A pool cleaner drags its water supply behind it over pools up to 7.3 m across.

Requirements for the line:

- Length 7.5 m.
- It carries 1.1 L/s at 0.4 bar, and at worst 1 bar when the cleaner's outlet is blocked.
- It follows the cleaner round without kinking, and does not weigh down on it.
- At the cleaner it ends in the socket of an LDPE cuff: 19 mm deep, 45 mm across at the bottom and 45.4 mm near the mouth. The joint is permanent and watertight.
- It lies in chlorinated water and sun all season.
- 150,000 lengths a year.

A long, light tube that bends without kinking points to thin corrugated plastic. LDPE is flexible, floats, and welds to the cuff's own material.

- **Waves:** a pitch of 5.7 mm between 46 mm at the roots and 50.4 mm at the crests. They let the tube bend while keeping it round.
- **Wall:** 0.9 mm. At 1 bar the hoop stress is about 0.1 MPa x 25.2 / 0.9 = 2.8 MPa.
- **Bore:** 44.2 mm at the roots, so the water moves at only 0.7 m/s.
- **Plain end:** 19 mm long and 0.2 mm larger in radius than the socket. It is spun into the cuff, and this excess melts into a weld 18 mm long.
- **Process:** blow moulding, with a tube of melt blown into the waves of paired mould halves that travel with it, and the ends trimmed. The plain end and the first thirteen waves are drawn; the same wave repeats to 7.5 m.

The part in build123d (millimetres):

```python
"""Hose."""

import functools
from build123d import *

WELD_SHEAR = 0.2  # on the radius: the hose's foot melts off so much as it is spun into the cuff
CUFF_TOP = 309
HOSE_R, HOSE_ROOT, HOSE_PITCH, HOSE_WALL, HOSE_WAVES, HOSE_Z = 25.2, 23, 5.7, 0.9, 13, 290


def outline(points, plane=Plane.XY):
    """A face through corners (u, v), or (u, v, radius) where they are rounded."""
    if sum(a[0] * b[1] - b[0] * a[1] for a, b in zip(points, [*points[1:], points[0]])) < 0:
        points = points[::-1]
    face = Face(Wire.make_polygon([(p[0], p[1], 0) for p in points]))
    for u, v, radius in (p for p in points if len(p) == 3):
        face = face.fillet_2d(radius, [face.vertices().sort_by_distance((u, v, 0))[0]])
    return plane * face


def turned(points, axis=Axis.Z):
    """A solid of revolution from (radius, place along the axis)."""
    return Plane(axis.position, z_dir=axis.direction) * Solid.revolve(outline(points, Plane.XZ), 360, Axis.Z)


def hose_sections(wall=None):
    """The plain end and the waves of the hose; without a wall, the room that they fill."""
    def foot(inset):
        return [(HOSE_ROOT - 0.5 + WELD_SHEAR - inset, HOSE_Z), (HOSE_ROOT - 0.3 + WELD_SHEAR - inset, CUFF_TOP), (HOSE_ROOT - inset, start)]

    def wave(inset):
        rise = [(HOSE_ROOT - inset, 0), (HOSE_ROOT - inset, 0.45 + inset / 2, 0.6 + inset), (HOSE_R - inset, 1.75 + inset / 2, 1.7 - inset)]
        return rise + [(p[0], HOSE_PITCH - p[1], *p[2:]) for p in rise[::-1]]

    def ring(side):
        outside = side(0)
        return turned(outside + (side(wall)[::-1] if wall else [(0, outside[-1][1]), (0, outside[0][1])]))

    start, one = CUFF_TOP + 0.3, ring(wave)
    return [ring(foot), *[Pos(0, 0, start + k * HOSE_PITCH) * one for k in range(HOSE_WAVES)]]


@functools.cache
def make_hose():
    with BuildPart() as hose:
        add(hose_sections(HOSE_WALL))  # the first waves of 7.5 m
    return hose.part


result = make_hose()
```
